- Closes the front of a battery bay in a delivery robot and holds the pack's front end down. A technician removes it to change the battery.
- Datum: top of the base plate, z = 0; x = 0 at the pack's middle; y to the rear.
- The pack's front face is at y = -130 and its top at z = 89.5. It is 110 wide and weighs 4.2 kg.
- Two sockets on that face lie between x = -39 and -21, and their plugs must stay free.
- A foam pad, 32 x 16 x 4, lies on the pack's top from y = -126 to -110. It should be squeezed by 1.2.
- M4 threads in the plate: x = ±9, y = -154.
- Room: forward to y = -180, up to z = 99.
- The pack pushes forward with at most 20 N, at the drive's peak torque.
- One per robot, 2,000 a year.

One Z-shaped bracket can both block the pack and press on it, so only two screws have to come out once the robot's front shell is off. It is laser-cut from 3.04 mm DC01, bent and zinc plated.

The upright touches the pack's front face at y = -130. The lip above reaches back 22 mm, over the whole pad. Its underside is at z = 92.3, which leaves 2.8 mm for the 4 mm pad: the 1.2 mm of squeeze asked for.

The width is 36 mm. Its edge at x = -18 stays 3 mm clear of the nearest socket, and the 32 mm pad still fits under the lip.

The 20 N acts at about half the pack's height, 45 mm up, and bends the upright at its foot by 900 N mm. With 36 x 3.04² / 6 = 55 mm³ that is 16 MPa. The foot runs forward to y = -162, so the screws are reached from the open front.

The model, in CadQuery:

```python
"""Battery keeper. It shuts the pack in at the front, and presses it down through a pad."""

import cadquery as cq

Z = cq.Vector(0, 0, 1)
THIN = 1.52
THICK = 3.04
CLEAR = {2: 2.4, 3: 3.4, 4: 4.5, 5: 5.5, 6: 6.6}
BATTERY = (110, 260, 88)
KEEPER_W, KEEPER_LIP, KEEPER_SCREWS = 36, 22, [(9, -154), (-9, -154)]
PAD = (32, 16, 4)
PAD_SQUEEZE = 1.2
PAD_GAP = PAD[2] - PAD_SQUEEZE


def bent(plane, path, t, width, radius=None):
    """Sheet that lies to the left of a path of square corners; its inside radius is t unless another is given."""
    path, radius = [cq.Vector(p) for p in path], radius or t
    ways = [(b - a).normalized() for a, b in zip(path, path[1:])]
    lefts = [cq.Vector(), *(Z.cross(way) * t for way in ways), cq.Vector()]
    other = [p + a + b for p, a, b in zip(path, lefts, lefts[1:])]
    section = cq.Workplane(plane)
    part = section.polyline(path + other[::-1]).close().extrude(width / 2, both=True)
    for k in range(1, len(path) - 1):
        inside, outside = (other[k], path[k]) if ways[k - 1].cross(ways[k]).z > 0 else (path[k], other[k])
        for corner, r in ((outside, radius + t), (inside, radius)):
            point = section.plane.toWorldCoords(corner).toTuple()
            part = part.edges(cq.selectors.NearestToPointSelector(point)).fillet(r)
    return part


front, high = -BATTERY[1] / 2, THIN + BATTERY[2] + PAD_GAP
keeper = bent(
    "YZ",
    [(KEEPER_SCREWS[0][1] - 8, 0), (front, 0), (front, high), (front + KEEPER_LIP, high)],
    THICK,
    KEEPER_W,
)
screws = cq.Workplane("XY").pushPoints(KEEPER_SCREWS).circle(CLEAR[4] / 2).extrude(2 * THICK, both=True)

result = keeper.cut(screws)
```
